A drone that hangs on a power line carries its computer on the right, and would hang crooked. We need a counterweight on the left that gives 100 kg mm about the middle plane, within 5 per cent. It goes on a horizontal aluminium rail, a tube 14 mm across with a 1 mm wall, whose axis runs 325 mm left of that plane. Between the battery and a bracket there are 40 mm free along the rail, and nothing may reach more than 30 mm from the rail's axis. It must stay put under rotor vibration without denting the tube, and live outdoors. One goes on each craft, 30 a year.

At 325 mm the moment calls for 100 / 325 = 0.31 kg. An aluminium ring at the full 60 mm across would be 43 mm long and miss the 40 mm gap. Steel does it in 30 mm. Free-cutting steel suits a plain turned ring, and zinc plating protects it outdoors.

- **Size:** 44 mm outside, 14.2 mm bore, 30 mm long. That is 40.4 cm³, or 0.317 kg, and gives 103 kg mm.
- **Fit:** 0.2 mm of play lets it slide on from the rail's end, helped by chamfers at the bore.
- **Holding:** one M5 thread runs radially through the 14.9 mm wall. It takes a set screw with a nylon tip, which grips the thin tube without denting it. Medium-strength thread locker keeps the screw from backing out under rotor vibration.

The part in CadQuery (millimetres):

```python
"""Trim weight. Brings the centre of mass under the conductor"""

import cadquery as cq

RAIL_D = 14
TRIM_D = 44
TRIM_L = 30
TRIM_BORE = RAIL_D + 0.2
LEAD_IN = 0.5


def turned(profile):
    """A solid of revolution about z from points (r, z)."""
    return cq.Workplane("XZ").polyline(profile).close().revolve(360, (0, 0), (0, 1))


TRIM_SIDE = [
    (TRIM_BORE / 2, TRIM_L / 2 - LEAD_IN),
    (TRIM_BORE / 2 + LEAD_IN, TRIM_L / 2),
    (TRIM_D / 2 - 1, TRIM_L / 2),
    (TRIM_D / 2, TRIM_L / 2 - 1),
]

weight = turned(TRIM_SIDE + [(r, -z) for r, z in reversed(TRIM_SIDE)])
weight = weight.cut(cq.Workplane("YZ").circle(5 / 2).extrude(TRIM_D))

result = weight
```
